Spray and grit reach the underside of this small steering servo, and its cover must keep them out yet come off for repair; 5,000 a year are needed. Measured in mm from the centre of its underside, it fills a 40.5×21 outline up to a joint at z 4, fits round a 37.24×17.74 spigot with 5 bevelled corners that reaches down to z 3.1 and is cut away beyond x 16, and presses on a 0.7 rubber cord in a 1.1 wide band round that spigot. Four M2 screws at (±18, ±8.25) clamp it from below, with heads 3.7 across and 1.1 high that mustn't stand out and a 0.5 rubber cord ring under each; inside, a 33.5×17 circuit board, from x −18.25 to 15.3, has its lower face at z 2.3 and screw heads down to z 1.0, a 0.1 insulating sheet is glued to the cover's floor under it, and a cable sleeve needs an opening 5.4 wide at the +x end, from z 1.3 to the joint.

The cord needs a flat, stiff land all round, which suits metal. The cover is milled from flat 6061-T6 bar in two set-ups, tumbled and anodised.

The wall is 1.6 mm, which backs the 1.1 mm band of the cord except at the cable's opening. The floor is 0.7 mm and, with the insulating sheet on it, leaves 0.2 mm under the board's screw heads. The pocket's corners are cut at 45 degrees and pass inside the screws, with 1.5 mm of metal left between pocket and hole.

Corner reliefs 1.1 mm deep take the screw heads flush. A pocket 3.2 mm across and 0.4 mm deep under each head squeezes the ring by 20%.

Along both sides a ledge stops 0.15 mm short of the board: it backs the board up in a knock but doesn't clamp it. At the end away from the cable, a notch 6 mm wide and 0.4 mm deep in the joint takes a blade to lift the cover.

CAD program (build123d, mm):

```python
"""Bottom cover."""

import math
from build123d import *

CASE_L, CASE_W, CORNER_R = 40.5, 21, 1
LOWER_SEAM = 4
EDGE = 0.2
RELIEF, RELIEF_H = 4.4, 1.1
PRY_L, PRY_R, PRY_DEPTH, PRY_H = 3.6, 2, 0.4, 0.4  # a notch in the lower seam at the far end, 6 wide, for lifting the cover
SCREW_PITCH = (36, 16.5)
SCREW_CLEAR = 2.2
SCREW_GLAND = 0.4
SCREW_GLAND_D = 3.2
COVER_WALL, COVER_FLOOR, COVER_CORNER, COVER_CORNER_R, LEDGE_W, LEDGE_PLAY = 1.6, 0.7, 5, 2.1, 0.8, 0.15
BAY_WALL = 0.8
BOARD_Z = 2.3
NOTCH_W = 5.4
NOTCH_Z = 1.3
SCREW_PLACES = [(i * SCREW_PITCH[0] / 2, j * SCREW_PITCH[1] / 2) for i in (-1, 1) for j in (-1, 1)]
CUT = Mode.SUBTRACT
UP = (Align.CENTER, Align.CENTER, Align.MIN)


def rod(d, z0, z1, at=((0, 0),), mode=Mode.ADD):
    """A round boss or, with CUT, a flat-bottomed bore, at each place."""
    with Locations(*[(x, y, z0) for x, y in at]):
        Cylinder(d / 2, z1 - z0, align=UP, mode=mode)


def slab(sketch, z0, z1, mode=Mode.ADD):
    extrude(sketch.moved(Location((0, 0, z0))), amount=z1 - z0, dir=(0, 0, 1), mode=mode)


def rim(builder, z, inner=False):
    """The outer (or the longest inner) edges of the largest level face at z."""
    face = builder.faces().filter_by(Plane.XY).filter_by_position(Axis.Z, z - 1e-3, z + 1e-3).sort_by(SortBy.AREA)[-1]
    return (face.inner_wires().sort_by(SortBy.LENGTH)[-1] if inner else face.outer_wire()).edges()


def case_outline():
    with BuildSketch(mode=Mode.PRIVATE) as sketch:
        RectangleRounded(CASE_L, CASE_W, CORNER_R)
    return sketch.sketch


def board_room(inset=0, ledge=0):
    """The pocket of the bottom cover, whose corners pass inside the case screws; a ledge narrows it along both sides."""
    with BuildSketch(mode=Mode.PRIVATE) as sketch:
        Rectangle(CASE_L - 2 * (COVER_WALL + inset), CASE_W - 2 * (COVER_WALL + inset + ledge))
        chamfer(sketch.vertices(), COVER_CORNER - ledge - inset * (2 - math.sqrt(2)))
        fillet(sketch.vertices(), COVER_CORNER_R + BAY_WALL - inset)
    return sketch.sketch


def reliefs():
    reach = 2 * RELIEF
    with BuildSketch(mode=Mode.PRIVATE) as sketch:
        with GridLocations(CASE_L, CASE_W, 2, 2):
            RectangleRounded(reach, reach, RELIEF - (CASE_L - SCREW_PITCH[0]) / 2)
    return sketch.sketch


with BuildPart() as cover:
    slab(case_outline(), 0, LOWER_SEAM)
    chamfer(rim(cover, 0) + rim(cover, LOWER_SEAM), EDGE)
    slab(board_room(), BOARD_Z - LEDGE_PLAY, LOWER_SEAM, CUT)
    chamfer(rim(cover, LOWER_SEAM, inner=True), EDGE / 2)
    slab(board_room(ledge=LEDGE_W), COVER_FLOOR, BOARD_Z, CUT)
    with Locations((CASE_L / 2, 0, NOTCH_Z)):
        Box(4 * COVER_WALL, NOTCH_W, LOWER_SEAM, align=UP, mode=CUT)  # for the cable sleeve
    with BuildSketch(Plane.XY.offset(LOWER_SEAM)):
        with Locations((PRY_DEPTH - PRY_R - CASE_L / 2, 0)):
            SlotCenterToCenter(PRY_L, 2 * PRY_R, rotation=90)
    extrude(amount=-PRY_H, mode=CUT)
    slab(reliefs(), 0, RELIEF_H, CUT)
    rod(SCREW_CLEAR, RELIEF_H, LOWER_SEAM, SCREW_PLACES, CUT)
    rod(SCREW_GLAND_D, RELIEF_H, RELIEF_H + SCREW_GLAND, SCREW_PLACES, CUT)

result = cover.part
```
